A bicycle's steering turns on two ball bearings, one at each end of the head tube. This is the race fixed in the tube; the same piece should serve at both ends. Heights are from the plane of the ball centres, positive away from the tube.

- Head tube: 31.75 mm outside, bored 30.0 mm for 12 mm, end face at −5.5 mm.
- Balls: 30 of 3.175 mm on a 34 mm circle.
- Opposing cone: nose 30.7 mm across, reaching down to −1 mm; shoulder 40 mm across, its underside at +1.6 mm.
- Steering column, 25.4 mm, turns through the middle.
- Load at the lower bearing: 1,060 N sideways and 540 N along the axis.
- Rain and road dirt, with occasional greasing.
- 200,000 a year.

Balls under a steady load dent soft steel, so the track must be hard while the pressed skirt stays tough. Case-hardened 16MnCr5 gives both, with a 0.3 mm case. The ring is cold formed, hardened, then ground on its track and press seat.

The skirt is ground to 30.06 mm for a press fit in the 30.0 mm bore and is 9.5 mm long, so it stops short of the bore's end. A shoulder seats on the tube's face and passes the axial load straight into it. Under the balls there is 3.9 mm of metal.

The track's corner radius is 0.15 mm larger than the ball's, and it opens outward so that a wheel can grind it. The rim stands at +1.2 mm, leaving about 0.4 mm under the cone's shoulder to keep dirt out. A 27.2 mm bore clears the column by 0.9 mm. Chrome resists rust; baking afterwards drives out the hydrogen that plating leaves in hard steel.

CAD program (CadQuery, mm):

```python
"""Head cup."""

import cadquery as cq

TIGHT = 0.06
BALL_D = 3.175
BALLS_R = 17
HEAD_SEAT = 15  # 30.0 mm headset cup seat
CUP_BACK = 5.5
MOUTH = 1.2
BORE = 13.6

# The rounded corner of the cup, for balls centred at z = 0
room = BALL_D / 2 + 0.05
r, z, radius = BALLS_R + room, -room, BALL_D / 2 + 0.15

result = (
    cq.Workplane("XZ")
    .moveTo(BORE, -15)
    .lineTo(14.6, -15)
    .lineTo(HEAD_SEAT + TIGHT / 2, -14)
    .lineTo(HEAD_SEAT + TIGHT / 2, -CUP_BACK)
    .lineTo(18, -CUP_BACK)
    .lineTo(21, -2.5)
    .lineTo(21, MOUTH)
    .lineTo(r, MOUTH)
    .lineTo(r, z + radius)
    .tangentArcPoint((r - radius, z), relative=False)
    .lineTo(BORE, z)
    .close()
    .revolve(360, (0, 0, 0), (0, 1, 0))
)
```
